- Job: holds a small vacuum gripper in a placement machine's nozzle holder, guides its sprung stem and passes the air.
- Datum: lower end face; heights upward in mm.
- Rack: 12 dia. with four flats 10.5 across, 0 to 5; flange 16 dia. to 6.5.
- Holder: collar 10 dia. to 12.1; land 7 dia. to 15.3; latch groove 5.6 dia., 15.7 to 17.1; ridge 7 dia., 17.5 to 18.1; nose 4.8 dia., 19.2 to 23.5; cone to 3.8 dia. at 25.3.
- Cross pin, 2.02 dia. x 10, at 13.2. It stops the stem and takes the holder's torque.
- Stem: lower journal 6.485 dia., up to 4.7; upper journal 4.385 dia., up to 16.0. It rises 2 mm.
- Spring round the upper journal: 6.1 outside, standing at 4.7, 6.5 long at rest.
- Crash load: 100 N upward through the pin.
- 200 a year.

The holder and the rack fix the outside, so the design work is in the bore. I turn the part from 420 bar bought at 28 HRC, mill the flats and ream the pin's hole. Only the latch end is hardened, where the holder's latch wears it; the pin's seat keeps its size.

The 6.5 mm guide stops at 11.2, which is also the spring's shoulder. Carried on into the 7 mm land, it would leave a wall of 0.25 mm. Above it a 4.4 mm guide runs to 18.2, just clear of the stem's top at 18.0. Under the latch groove that leaves 0.6 mm of wall, the thinnest place. Even the full 100 N there gives only 100 / 9.4 mm² = 11 MPa. The groove's root corners are rounded 0.5.

The pin sits in 1.3 mm of wall on each side: 100 / (2 x 1.3 x 2) = 19 MPa. A 2.5 mm bore takes the air to the tip.

CAD program (OpenSCAD, mm):

```openscad
// Shank.

$fn = 96;

LEAD = 0.3;  // lead-in of bores and spigots
BREAK = 0.15;  // broken edges and the lead-in of small holes
DOWEL_D = 2;
SHANK_H = 25.3;
// for the nozzle changer's rack
FLATS_D = 12;
FLATS_AF = 10.5;
FLATS_H = 5;
FLATS_BLEND = 0.3;
FLANGE_D = 16;
FLANGE_TOP = 6.5;
FLANGE_EDGE = 0.2;
COLLAR_D = 10;
COLLAR_TOP = 12.1;
COLLAR_EDGE = 0.25;
RELIEF_D = 6.7;
RELIEF_W = 0.4;
LAND_D = 7;
LAND_TOP = 15.3;
// the holder's latch takes this groove
LATCH_D = 5.6;
LATCH_W = 1.4;
LATCH_FLANK = 0.4;
LATCH_BLEND = 0.5;
RIDGE_W = 0.6;
RIDGE_CONE = 1.1;
NOSE_D = 4.8;
TIP_D = 3.8;
TIP_H = 1.8;
TIP_BLEND = 0.3;
CROSS_PIN_Z = 13.2;
NECK_D = 6.5;
GUIDE_DEPTH = 11.2;  // the cushion spring bears on this shoulder, below the cross pin
CROWN_D = 4.4;  // the upper guide, for the stem's slotted end
CROWN_DEPTH = 18.2;
INLET_D = 2.5;
LATCH_BOTTOM = LAND_TOP + LATCH_FLANK;
RIDGE_BOTTOM = LATCH_BOTTOM + LATCH_W + LATCH_FLANK;
NOSE_BOTTOM = RIDGE_BOTTOM + RIDGE_W + RIDGE_CONE;
ARC_STEPS = 12;
eps = 0.01;

function drill_point(d, angle = 140) = d / 2 / tan(angle / 2);

function xy(p) = [p.x, p.y];
function unit(v) = v / norm(v);

// The arc of radius r that rounds corner p between its neighbours a and b.
function fillet(a, p, b, r) =
    let (
        u = unit(a - p),
        v = unit(b - p),
        half = acos(u * v) / 2,
        inward = unit(u + v),
        side = unit(v - u),
        centre = p + inward * r / sin(half),
        run = r / tan(half)
    )
    [
        p + u * run,
        for (i = [1 : ARC_STEPS - 1])
            let (t = (90 - half) * (2 * i / ARC_STEPS - 1))
            centre + r * (side * sin(t) - inward * cos(t)),
        p + v * run
    ];

// A point's third number, if any, is the radius of its fillet.
function rounded(points) =
    let (n = len(points))
    [
        for (i = [0 : n - 1])
            let (p = points[i])
            each len(p) == 2 ? [p]
                : fillet(xy(points[(i + n - 1) % n]), xy(p), xy(points[(i + 1) % n]), p[2])
    ];

SHANK_UPPER = [
    [TIP_D / 2, SHANK_H, TIP_BLEND],
    [NOSE_D / 2, SHANK_H - TIP_H],
    [NOSE_D / 2, NOSE_BOTTOM],
    [LAND_D / 2, RIDGE_BOTTOM + RIDGE_W],
    [LAND_D / 2, RIDGE_BOTTOM],
    [LATCH_D / 2, LATCH_BOTTOM + LATCH_W, LATCH_BLEND],
    [LATCH_D / 2, LATCH_BOTTOM, LATCH_BLEND],
    [LAND_D / 2, LAND_TOP],
    [LAND_D / 2, COLLAR_TOP + RELIEF_W],
    [RELIEF_D / 2, COLLAR_TOP + RELIEF_W],
    [RELIEF_D / 2, COLLAR_TOP]
];
SHANK_COLLAR = [
    [COLLAR_D / 2 - COLLAR_EDGE, COLLAR_TOP],
    [COLLAR_D / 2, COLLAR_TOP - COLLAR_EDGE],
    [COLLAR_D / 2, FLANGE_TOP],
    [FLANGE_D / 2 - FLANGE_EDGE, FLANGE_TOP],
    [FLANGE_D / 2, FLANGE_TOP - FLANGE_EDGE]
];
SHANK_LOWER = [
    [FLANGE_D / 2, FLATS_H + FLANGE_EDGE],
    [FLANGE_D / 2 - FLANGE_EDGE, FLATS_H],
    [FLATS_D / 2, FLATS_H, FLATS_BLEND],
    [FLATS_D / 2, BREAK],
    [FLATS_D / 2 - BREAK, 0]
];
SHANK_BORE = [
    [NECK_D / 2 + LEAD, 0],
    [NECK_D / 2, LEAD],
    [NECK_D / 2, GUIDE_DEPTH],
    [CROWN_D / 2 + BREAK, GUIDE_DEPTH],
    [CROWN_D / 2, GUIDE_DEPTH + BREAK],
    [CROWN_D / 2, CROWN_DEPTH],
    [INLET_D / 2, CROWN_DEPTH + drill_point(CROWN_D - INLET_D)],
    [INLET_D / 2, SHANK_H - BREAK],
    [INLET_D / 2 + BREAK, SHANK_H]
];

module flats_cutter() {
    translate([0, 0, -eps])
        linear_extrude(FLATS_H + eps)
            difference() {
                square(FLANGE_D, center = true);
                square(FLATS_AF, center = true);
            }
}

module shank() {
    difference() {
        rotate_extrude()
            polygon(rounded(concat(SHANK_UPPER, SHANK_COLLAR, SHANK_LOWER, SHANK_BORE)));
        flats_cutter();
        translate([0, 0, CROSS_PIN_Z])
            rotate([90, 0, 0])
                cylinder(d = DOWEL_D, h = FLANGE_D, center = true);
    }
}

shank();
```
